This part carries a robotic mower's cutting disc on its motor shaft. The disc spins at 3,000 rpm, so it must run true.

Datum: the face on which the disc lies is z = 0, with the motor toward +z.

- Shaft: 8 mm diameter from z = -2 up to a 10 mm shoulder at z = 14. Its end is tapped M4. A flat 5 mm long, centred at z = 10, lies 3.5 mm from the axis.
- Disc: moulded, 3 mm thick, with a 14.1 mm centre hole and three 4.5 mm holes on a 28 mm circle. It is taken off from below for service.
- Torque: 0.2 N m at most, in both directions. If a blade is lost, 24 N of unbalance turns with the disc.
- Room: 24 mm radius, and 14 mm radius above z = 12.
- Damp, with fine clippings.
- 30,000 are needed a year.

A face that runs true to its bore is the main need, so the hub is turned, with bore, pilot and disc face cut in one chucking. Aluminium 6061-T6 cuts fast, resists damp and holds threads.

The flange is 40 mm in diameter and 6 mm thick, which gives the disc a wide seat and its three M4 screws enough thread. A pilot of 14 mm diameter, 2.5 mm long, centres the disc.

The 18 mm boss runs up to the shaft's shoulder at 14 mm. The shaft ends 0.5 mm inside the pilot, so a screw and washer in its end pull the hub firmly against that shoulder.

An M4 set screw at z = 10 bears on the flat and takes the torque. At the edge of its 2.5 mm tip this is 0.2 / 0.00125 = 160 N, a light load. The boss wall gives it about 4.5 mm of thread.

CAD program (CadQuery, mm):

```python
"""Disc hub. z = 0 is the face on which the disc lies."""

import cadquery as cq

SHAFT_D = 8
HUB_FLANGE = (40, 6)
HUB_BOSS = (18, 14)
HUB_PCD = 28
HUB_SET_Z = 10
HUB_PILOT = (14, 2.5)

HUB_CHAMFER = 0.5

(flange_d, flange_t), (boss_d, top), (pilot_d, pilot_l) = HUB_FLANGE, HUB_BOSS, HUB_PILOT

flange = cq.Workplane("XY").circle(flange_d / 2).extrude(flange_t).edges("%CIRCLE").chamfer(HUB_CHAMFER)
boss = cq.Workplane("XY").circle(boss_d / 2).extrude(top).faces(">Z").edges().chamfer(HUB_CHAMFER)
pilot = cq.Workplane("XY").circle(pilot_d / 2).extrude(-pilot_l).faces("<Z").edges().chamfer(HUB_CHAMFER)

set_hole = cq.Workplane("YZ", origin=(boss_d / 2, 0, HUB_SET_Z)).circle(4 / 2).extrude(-7)

hub = (
    flange.union(boss)
    .union(pilot)
    .faces(">Z").workplane(origin=(0, 0, top))
    .hole(SHAFT_D)
    .faces(">Z").workplane(origin=(0, 0, top))
    .polarArray(HUB_PCD / 2, 60, 360, 3)
    .hole(4)
    .cut(set_hole)
)

result = hub
```
